An antenna's M12 stud passes horizontally through the robot's 2 mm side panel, which leans 14.0° from vertical and has a 14 mm hole there. This part sits on the panel's inner face and gives the stud's nut, 17 mm across flats and 4 mm high, a seat square to the stud. Measured along its axis, the stud ends 12.9 mm inside the panel; the joint carries only the nut's clamping force and an 85 g antenna, indoors, and 100 parts are needed a year.

The nut needs a face square to the stud, and the panel offers one 14° off. A ring with one square and one mitred end corrects that in one piece. I saw it from 6061 tube, 26 mm outside and 13 mm inside, so the only shaping is two saw cuts and a tumble.

The bore clears the M12 thread. The nut measures 19.6 mm over its corners and lies fully on the 26 mm face.

The length is 6 mm on the axis. Across the diameter the mitre takes or adds 13 × tan 14° = 3.25 mm, which leaves 2.75 mm at the thin edge and 9.25 mm at the thick one. With the 4 mm nut the stack is 10 mm, so the stud still stands about 2.9 mm proud and the nut has its full thread.

The part in FreeCAD (millimetres):

```python
"""Mushroom wedge."""

import math
import FreeCAD as App
import Part
from FreeCAD import Vector

BODY_BOTTOM, BODY_HALF = 268, 192
BODY_CORNERS = [(154, BODY_BOTTOM, 27), (BODY_HALF, 420, 200), (BODY_HALF, 542, 22), (171, 567, 27), (142, 572, 18), (112, 655, 42)]
STEM_D = 26
STEM_BORE = 13
SLOPE = (Vector(BODY_CORNERS[1][0], 0, BODY_CORNERS[1][1]) - Vector(BODY_CORNERS[0][0], 0, BODY_CORNERS[0][1])).normalize()
SLOPE_ANGLE = math.degrees(math.asin(SLOPE.x))
WEDGE_L = 6
length = WEDGE_L

base = Vector(0, 0, -STEM_D / 2)
tube = Part.makeCylinder(STEM_D / 2, length + STEM_D / 2, base)
tube = tube.cut(Part.makeCylinder(STEM_BORE / 2, length + STEM_D / 2, base))

# everything below the sloped plane through the origin
below = Part.makeBox(2 * STEM_D, 2 * STEM_D, STEM_D, Vector(-STEM_D, -STEM_D, -STEM_D))
below.rotate(Vector(0, 0, 0), Vector(0, 1, 0), -SLOPE_ANGLE)
tube = tube.cut(below)

result = tube
Part.show(result)
```
